- Keeps fingers and wires out of a pair of sensor gears on a robot's shoulder.
- Datum: the large gear's axis at the shoulder block's front face. That face is 53 mm wide, round on top (radius 26.5) and flat 48 mm below the axis.
- Large gear: 46 mm across, up to 10.1 mm off the face. Small gear: 26 mm across, 34 mm lower, up to 9.1 mm.
- A 22 mm hub passes out on the main axis. The sensor's slotted 6 mm shaft ends 13 mm off the face and must be readable from outside in quarter turns.
- M3 screws come from behind, 21 mm either side and 21.5 below the axis, and enter by 4.6 mm.
- A slab closes off the underside. A turning cheek passes 17.6 mm off the face.
- No load; indoors; 20 a year.

The cover continues the block's outline and is 13.6 mm high, which leaves 4 mm to the passing cheek. A 3 mm front over a 10.6 mm cavity clears the large gear by 0.5 mm. The cavity is two overlapping circles, 0.5 mm larger in radius than the gears' tips.

Under the small gear that would leave a wall of only 0.5 mm. I open it there with a 12 mm gap, since the slab below closes it anyway. The wall beside the gap is then 1.9 mm or more.

The hub gets a 23 mm hole and the sensor's shaft one of 7 mm, its end 0.6 mm below the surface. Three marks, 0.6 mm deep, stand round it a quarter turn apart. Heat-set M3 inserts sit in the solid lower corners, so no screw shows in front. It is printed in PETG on its outer face, with the cavity open upward.

The part in OpenSCAD (millimetres):

```openscad
// Lift cover. It hides the lift gears; the potentiometer's slotted end reads against its marks.

$fn = 96;

INSERT_D = 4;  // heat-set M3 insert
INSERT_L = 5;
SHAFT_D = 6;
MODULE = 1;
LIFT_TEETH = [44, 24];  // lift takes 226 of its potentiometer's 300 degrees
LIFT_CENTRES = MODULE * (LIFT_TEETH[0] + LIFT_TEETH[1]) / 2;
HUB_D = 22;
TICK_W = 0.9;  // angle marks
TICK_DEPTH = 0.6;
BLOCK_R = 26.5;
BLOCK_DROP = 48;
LIFT_COVER_H = 13.6;
LIFT_COVER_T = 3;
LIFT_COVER_SCREWS = [[-21, -21.5], [21, -21.5]];
eps = 0.01;


module bore(d, depth) {
    translate([0, 0, -eps])
        cylinder(d = d, h = depth + eps);
}

module insert_hole() {
    bore(INSERT_D, INSERT_L + 1);
}

// Angle marks round the z axis.
module ticks(z, r, length, angles) {
    for (a = angles)
        rotate([0, 0, a])
            translate([r, -TICK_W / 2, z - TICK_DEPTH])
                cube([length, TICK_W, 2 * TICK_DEPTH]);
}

module block_outline() {
    translate([-BLOCK_R, -BLOCK_DROP])
        square([2 * BLOCK_R, BLOCK_DROP]);
    circle(BLOCK_R);
}

module gear_outline() {
    circle(MODULE * (LIFT_TEETH[0] / 2 + 1) + 0.5);
    translate([0, -LIFT_CENTRES]) {
        circle(MODULE * (LIFT_TEETH[1] / 2 + 1) + 0.5);
        translate([-6, -LIFT_CENTRES])
            square([12, LIFT_CENTRES]);  // the slab closes this gap
    }
}


difference() {
    linear_extrude(LIFT_COVER_H)
        block_outline();
    translate([0, 0, -eps])
        linear_extrude(LIFT_COVER_H - LIFT_COVER_T + eps)
            gear_outline();
    bore(HUB_D + 1, LIFT_COVER_H + eps);
    translate([0, -LIFT_CENTRES, 0])
        bore(SHAFT_D + 1, LIFT_COVER_H + eps);
    for (p = LIFT_COVER_SCREWS)
        translate(p)
            insert_hole();
    translate([0, -LIFT_CENTRES, 0])
        ticks(LIFT_COVER_H, 5, 2.5, [180, 270, 0]);
}
```
